This body houses an air piston and two guide rods that drive a plate; 4,000 are needed a year. Measured from the front face and the stroke's centre line, a 63 mm piston runs between two closures. Their O-rings seal on 64 mm, and 65 x 2.5 mm retaining rings hold them against 11.4 kN knocks, with 87 mm between the rings. Guide bushes, 30 mm outside, fill 7 to 67 mm, 62 mm to each side, behind snap-in felt holders. Frames use M8 screws from above (80 x 52 mm, starting at 24), M10 behind (142 x 58 mm), M10 below, or M10 bolt heads in rails 110 mm apart. Two 5 mm pins, 80 mm apart across the body, locate it: below at 50 mm, or behind, level with the centre line. R 1/4 fittings enter from above at 16.5 and 86.5 mm, 58 mm off centre, and from that side at 16.5 and 64.5 mm, 28 mm up. Switches 6.2 mm wide slide in alongside. Proof pressure is 1.5 MPa.

T-slots and switch grooves run the full length, so an extruded 6063-T6 section forms them without milling. Length follows from the stack: 87 mm, two 2.5 mm rings and two 4 mm lips make 100 mm.

The bore is honed to 63.05 mm and hard anodised to finish in tolerance. At each end it steps through 65 and 64 mm by 20° cones, so seals cross the ring groove and feed unsqueezed. At the 64 mm seats about 3 mm of wall remains under the switch grooves: 1.5 x 32 / 3 = 16 MPa at proof.

A 4 mm drilling slants from each top port into the 64 mm seat. The side port at 64.5 mm would open into the piston's path, so a drilling from the rear links it to the rear top port; its mouth is staked over a 5 mm ball. The M10 threads below stand at 72 x 80 mm, 5.1 mm clear of the T-slots. The lower rear threads have only 2.1 mm.

The part in FreeCAD (millimetres):

```python
"""Body. Staked over the passage ball.

x runs from the front face to the rear; z = 0 is the underside, and the stroke's centre line lies at y = 0, z = 39.
"""

import FreeCAD as App
import Part
from FreeCAD import Vector
import math

BORE = 63
EDGE = 0.5  # lead-in at bore mouths and broken edges
DRILL_POINT = 140
LEAD_ANGLE = 20  # of each cone that leads a seal in (ISO 3601-2)
BODY_L, BODY_W, BODY_H = 100, 162, 78
AXIS_Z = BODY_H / 2
GUIDE_PITCH = 124
CORNER_R = 0.5
FLANK = 1.5  # run of a recess's flank
RECESS_DEPTH = 5
PORT_LAND_Y = -49.5
RIB_Y = 17.5  # outer edge of the switch rail
TOP_LAND_Y = 31
STEP_Y = 48.5
TROUGH_DEPTH, TROUGH_FLOOR_Y, TROUGH_EDGE_Y = 12, (51, 62), 66
MIDDLE_W, MIDDLE_FLOOR_W, MIDDLE_DEPTH = 16, 14, 3.3
SWITCH_Y, SWITCH_MOUTH, SWITCH_W, SWITCH_DEPTH, SWITCH_LIP = 12.5, 5.2, 6.5, 5.3, 0.8  # for slide-in switches 6.2 wide (D-Y59, D-Z73), whose set screw jacks their shoulders against the lips
CHANNEL_Z, CHANNEL_DEPTH, GUIDE_BOSS_R = 16, 5, 20
UNDER_RECESS_Y = 26  # outer edge of the underside's recesses
T_SLOT_Y, T_NECK_W, T_NECK_H, T_W, T_H, T_DEPTH = 55, 11, 7, 17.8, 10, 18.5  # for M10 hexagon bolts
HONED_D = BORE + 0.05  # Ra 0.2; anodising takes 0.025 of it, and leaves H9 and Ra 0.4
MOUTH_D, MOUTH_LEAD = 65, 0.3  # a closure's O-ring, 64.8 as fitted, passes mouth and ring groove unsqueezed
SEAT_D, SEAT_DEPTH = 64, 16.5  # the O-ring seals and the feed opens here; the piston seal, 63.9 as fitted, passes unsqueezed
LIP = 4
RING_GROOVE_D, RING_GROOVE_W = 68, 2.65  # DIN 472, 65 x 2.5
GUIDE_BORE, HOLDER_SINK = 30, 2.5  # H7, kept free of anodising
HOLDER_L = 4.5
BEAD_GROOVE_D = 31
BEAD_GROOVE_W = 1.9
BUSH_SINK = HOLDER_SINK + HOLDER_L
GUIDE_BUSH_L, GUIDE_BUSHES = 20, 3  # oil-filled bushes, end to end in each seat, each as long as its wall can be pressed
GUIDE_SEAT_DEPTH = BUSH_SINK + GUIDE_BUSHES * GUIDE_BUSH_L
GUIDE_CLEAR_D = 27  # as extruded, behind the bushes
M10 = 10
M10_DRILL = 8.6
MOUNT_X, MOUNT_PITCH_X, MOUNT_PITCH_Y = 24, 52, 80
MOUNT_CBORE_D, MOUNT_CBORE_DEPTH = 14, 9  # for ISO 4762 M8
UNDER_PITCH_X, UNDER_PITCH_Y, UNDER_THREAD_L, UNDER_DRILL_L = 80, 72, 20, 23  # blind M10 from below, amid the land between T-slot and recess
REAR_PITCH_Y, REAR_PITCH_Z, REAR_THREAD_L, REAR_DRILL_L = 142, 58, 22, 25  # M10
DOWEL_D, DOWEL_DEPTH, DOWEL_PITCH, DOWEL_SLOT_L = 5, 8, 80, 6  # H7, for ISO 2338 pins
PORT_D = 13.157
PORT_DRILL = 11.4
PORT_THREAD_L = 10.5
PORT_MOUTH_D = 14.5
TOP_PORT_X, TOP_PORT_Y, TOP_PORT_DEPTH = (16.5, 86.5), -58, 15
SIDE_PORT_X, SIDE_PORT_Z, SIDE_PORT_DEPTH = (16.5, 64.5), 67, 13
PASSAGE_D = 4
FEED_INSET, FEED_Y, FEED_ANGLE, FEED_L = 14, -61.5, 38, 54  # slanted from each top port into its seat
BALL_SEAT_D, BALL_SEAT_DEPTH = 4.97, 5  # the ball shuts the rear drilling against 29 N at proof pressure
STAKE_D, STAKE_DEPTH, STAKE_LIP_D, STAKE_LIP_DEPTH = 7, 0.4, 4.2, 1.6  # a flat punch closes the seat's mouth over the ball
GUIDE_YS = (-GUIDE_PITCH / 2, GUIDE_PITCH / 2)
FEED_XS = (FEED_INSET, BODY_L - FEED_INSET)
MOUNT_HOLES = [(MOUNT_X + k * MOUNT_PITCH_X, side * MOUNT_PITCH_Y / 2) for k in (0, 1) for side in (-1, 1)]
REAR_HOLES = [(side * REAR_PITCH_Y / 2, AXIS_Z + up * REAR_PITCH_Z / 2) for side in (-1, 1) for up in (-1, 1)]
UNDER_DOWEL_X = MOUNT_X + MOUNT_PITCH_X / 2
UNDER_HOLES = [(UNDER_DOWEL_X + end * UNDER_PITCH_X / 2, side * UNDER_PITCH_Y / 2) for end in (-1, 1) for side in (-1, 1)]
LINK_L = BODY_W / 2 + TOP_PORT_Y + PASSAGE_D / 2
REAR_LINK_L = BODY_L - SIDE_PORT_X[1] + PASSAGE_D / 2
RING_GROOVE_END = LIP + RING_GROOVE_W
ORIGIN = Vector(0, 0, 0)
X, Y, Z = Vector(1, 0, 0), Vector(0, 1, 0), Vector(0, 0, 1)


def half_section(points):
    """The closed outline (radius, z) of a round piece."""
    corners = [Vector(r, 0, z) for r, z in points]
    return Part.Face(Part.makePolygon(corners + corners[:1]))


def point_length(d):
    return d / 2 / math.tan(math.radians(DRILL_POINT / 2))


def lead_length(wide_d, narrow_d):
    """The length of a lead-in between two diameters."""
    return (wide_d - narrow_d) / 2 / math.tan(math.radians(LEAD_ANGLE))


def drilling(drill_d, depth, thread_d=None, thread_l=0, mouth_d=None):
    """The room of a drilled hole that goes down from z = 0, with its thread and countersink."""
    top_d = thread_d or drill_d
    mouth = [(mouth_d / 2, 0), (top_d / 2, (top_d - mouth_d) / 2)] if mouth_d else [(top_d / 2, 0)]
    thread = [(thread_d / 2, -thread_l), (drill_d / 2, -thread_l)] if thread_d else []
    section = half_section([(0, 0), *mouth, *thread, (drill_d / 2, -depth), (0, -depth - point_length(drill_d))])
    return section.revolve(ORIGIN, Z, 360)


def dowel_pair():
    """The room of a locating hole (at -x) and a locating slot (at +x) that go down from z = 0."""
    r = DOWEL_D / 2
    x1 = DOWEL_PITCH / 2 - (DOWEL_SLOT_L - DOWEL_D) / 2
    x2 = DOWEL_PITCH / 2 + (DOWEL_SLOT_L - DOWEL_D) / 2
    outline = [
        Part.LineSegment(Vector(x1, -r, 0), Vector(x2, -r, 0)),
        Part.Arc(Vector(x2, -r, 0), Vector(x2 + r, 0, 0), Vector(x2, r, 0)),
        Part.LineSegment(Vector(x2, r, 0), Vector(x1, r, 0)),
        Part.Arc(Vector(x1, r, 0), Vector(x1 - r, 0, 0), Vector(x1, -r, 0)),
    ]
    slot = Part.Face(Part.Wire([c.toShape() for c in outline])).extrude(Vector(0, 0, -DOWEL_DEPTH))
    hole = drilling(DOWEL_D, DOWEL_DEPTH, mouth_d=DOWEL_D + EDGE).translated(Vector(-DOWEL_PITCH / 2, 0, 0))
    return Part.makeCompound([slot, hole])


def body_section():
    """The extruded outline, across the rods: (y, z)."""
    side, top = BODY_W / 2, BODY_H
    floor, trough = top - RECESS_DEPTH, top - TROUGH_DEPTH
    undercut = (SWITCH_W - SWITCH_MOUTH) / 2
    switch_half = [(SWITCH_MOUTH / 2, top), (SWITCH_MOUTH / 2, top - SWITCH_LIP), (SWITCH_W / 2, top - SWITCH_LIP - undercut), (SWITCH_W / 2, top - SWITCH_DEPTH)]
    switch = [(SWITCH_Y - y, z) for y, z in switch_half] + [(SWITCH_Y + y, z) for y, z in reversed(switch_half)]
    rail_half = [(MIDDLE_FLOOR_W / 2, top - MIDDLE_DEPTH), (MIDDLE_W / 2, top), *switch]
    rail = [(-y, z) for y, z in reversed(rail_half)] + rail_half
    upper = [(-side, top), (PORT_LAND_Y, top), (PORT_LAND_Y + FLANK, floor), (-RIB_Y - FLANK, floor), (-RIB_Y, top), *rail,
             (TOP_LAND_Y, top), (TOP_LAND_Y + FLANK, floor), (STEP_Y, floor), (TROUGH_FLOOR_Y[0], trough), (TROUGH_FLOOR_Y[1], trough),
             (TROUGH_EDGE_Y, top), (side, top)]
    t_half = [(T_NECK_W / 2, 0), (T_NECK_W / 2, T_NECK_H), (T_W / 2, T_NECK_H), (T_W / 2, T_NECK_H + T_H), (T_NECK_W / 2, T_NECK_H + T_H), (T_NECK_W / 2 - FLANK, T_DEPTH)]
    t_slot = [(T_SLOT_Y + y, z) for y, z in t_half] + [(T_SLOT_Y - y, z) for y, z in reversed(t_half)]
    lower_half = [(side, 0), *t_slot, (UNDER_RECESS_Y, 0), (UNDER_RECESS_Y - FLANK, RECESS_DEPTH), (RIB_Y + FLANK, RECESS_DEPTH), (RIB_Y, 0),
                  *[(y, top - z) for y, z in reversed(rail_half)]]
    lower = lower_half + [(-y, z) for y, z in reversed(lower_half)]
    # A channel in each side; its one flank follows the guide bore's boss
    root = side - CHANNEL_DEPTH
    middle = (root + side) / 2
    boss_z = lambda y: AXIS_Z - math.sqrt(GUIDE_BOSS_R ** 2 - (y - GUIDE_PITCH / 2) ** 2)
    near = [(-side, CHANNEL_Z), (-root, CHANNEL_Z + FLANK), (-root, boss_z(root)), (-middle, boss_z(middle)), (-side, boss_z(side))]
    far = [(-y, top - z) for y, z in near]
    vectors = lambda points: [Vector(0, y, z) for y, z in points]
    edges = [
        *Part.makePolygon(vectors([near[4], *upper, *far[:3]])).Edges,
        Part.Arc(*vectors(far[2:])).toShape(),
        *Part.makePolygon(vectors([far[4], *lower, *near[:3]])).Edges,
        Part.Arc(*vectors(near[2:])).toShape(),
    ]
    return Part.Face(Part.Wire(edges))


def placed(shape, face, points, rotation=App.Rotation()):
    """Copies of a shape at points of a face."""
    return [shape.transformed((face * App.Placement(Vector(u, v, 0), rotation)).toMatrix()) for u, v in points]


front_face = App.Placement(ORIGIN, App.Rotation(Y, Z, X))
top_face = App.Placement(Vector(0, 0, BODY_H), App.Rotation())
under_face = App.Placement(ORIGIN, App.Rotation(Y, X, Vector(0, 0, -1)))
port_side = App.Placement(Vector(0, -BODY_W / 2, 0), App.Rotation(X, Z, Vector(0, -1, 0)))
rear_face = App.Placement(Vector(BODY_L, 0, 0), App.Rotation(Y, Z, X))

# Each end steps down twice: mouth, ring groove, lead-in for the O-ring, seat, lead-in for the piston seal
seat = [(MOUTH_D / 2 + MOUTH_LEAD, 0), (MOUTH_D / 2, lead_length(MOUTH_D + 2 * MOUTH_LEAD, MOUTH_D)), (MOUTH_D / 2, LIP),
        (RING_GROOVE_D / 2, LIP), (RING_GROOVE_D / 2, RING_GROOVE_END), (MOUTH_D / 2, RING_GROOVE_END), (SEAT_D / 2, RING_GROOVE_END + lead_length(MOUTH_D, SEAT_D)),
        (SEAT_D / 2, SEAT_DEPTH), (HONED_D / 2, SEAT_DEPTH + lead_length(SEAT_D, HONED_D))]
pressure_bore = half_section([(0, 0), *seat, *[(r, BODY_L - z) for r, z in reversed(seat)], (0, BODY_L)]).revolve(ORIGIN, Z, 360)
guide_bore = half_section([(0, 0), (GUIDE_BORE / 2 + EDGE, 0), (GUIDE_BORE / 2, EDGE),
                           (GUIDE_BORE / 2, BUSH_SINK - BEAD_GROOVE_W), (BEAD_GROOVE_D / 2, BUSH_SINK - BEAD_GROOVE_W),
                           (BEAD_GROOVE_D / 2, BUSH_SINK), (GUIDE_BORE / 2, BUSH_SINK),
                           (GUIDE_BORE / 2, GUIDE_SEAT_DEPTH), (GUIDE_CLEAR_D / 2, GUIDE_SEAT_DEPTH),
                           (GUIDE_CLEAR_D / 2, BODY_L - EDGE), (GUIDE_CLEAR_D / 2 + EDGE, BODY_L), (0, BODY_L)]).revolve(ORIGIN, Z, 360)

body = body_section().extrude(Vector(BODY_L, 0, 0))
body = body.makeFillet(CORNER_R, [e for e in body.Edges if e.BoundBox.XLength > BODY_L / 2])
body = body.cut(placed(pressure_bore, front_face, [(0, AXIS_Z)]))
body = body.cut(placed(guide_bore, front_face, [(y, AXIS_Z) for y in GUIDE_YS]))

# Mounting: through from the top, tapped from below and in the rear face
mount_hole = half_section([(0, 0), (MOUNT_CBORE_D / 2, 0), (MOUNT_CBORE_D / 2, -MOUNT_CBORE_DEPTH), (M10_DRILL / 2, -MOUNT_CBORE_DEPTH),
                           (M10_DRILL / 2, EDGE - BODY_H), (M10_DRILL / 2 + EDGE, -BODY_H), (0, -BODY_H)]).revolve(ORIGIN, Z, 360)
body = body.cut(placed(mount_hole, top_face, MOUNT_HOLES))
under_hole = drilling(M10_DRILL, UNDER_DRILL_L, M10, UNDER_THREAD_L, M10 + EDGE)
body = body.cut(placed(under_hole, under_face, [(y, x) for x, y in UNDER_HOLES]))
body = body.cut(placed(dowel_pair(), under_face, [(0, UNDER_DOWEL_X)]))
rear_hole = drilling(M10_DRILL, REAR_DRILL_L, M10, REAR_THREAD_L, M10 + EDGE)
body = body.cut(placed(rear_hole, rear_face, REAR_HOLES))
body = body.cut(placed(dowel_pair(), rear_face, [(0, AXIS_Z)]))

# The rear drilling, and the ball's seat with its mouth staked
seat_r, lip_r = BALL_SEAT_D / 2, STAKE_LIP_D / 2
ball_seat = half_section([(0, 0), (STAKE_D / 2, 0), (STAKE_D / 2, -STAKE_DEPTH), (lip_r, -STAKE_DEPTH), (lip_r, -STAKE_LIP_DEPTH),
                          (seat_r, lip_r - seat_r - STAKE_LIP_DEPTH), (seat_r, -BALL_SEAT_DEPTH),
                          (0, -BALL_SEAT_DEPTH - point_length(BALL_SEAT_D))]).revolve(ORIGIN, Z, 360)
body = body.cut(placed(drilling(PASSAGE_D, REAR_LINK_L), rear_face, [(TOP_PORT_Y, SIDE_PORT_Z)]))
body = body.cut(placed(ball_seat, rear_face, [(TOP_PORT_Y, SIDE_PORT_Z)]))

# Each chamber has a top port and a side port
top_port = drilling(PORT_DRILL, TOP_PORT_DEPTH, PORT_D, PORT_THREAD_L, PORT_MOUTH_D)
body = body.cut(placed(top_port, top_face, [(x, TOP_PORT_Y) for x in TOP_PORT_X]))
body = body.cut(placed(drilling(PASSAGE_D, FEED_L), top_face, [(x, FEED_Y) for x in FEED_XS], App.Rotation(X, FEED_ANGLE)))
side_port = drilling(PORT_DRILL, SIDE_PORT_DEPTH, PORT_D, PORT_THREAD_L, PORT_MOUTH_D)
side_ports = [(x, SIDE_PORT_Z) for x in SIDE_PORT_X]
body = body.cut(placed(side_port, port_side, side_ports))
body = body.cut(placed(drilling(PASSAGE_D, LINK_L), port_side, side_ports))

result = body
Part.show(result)
```
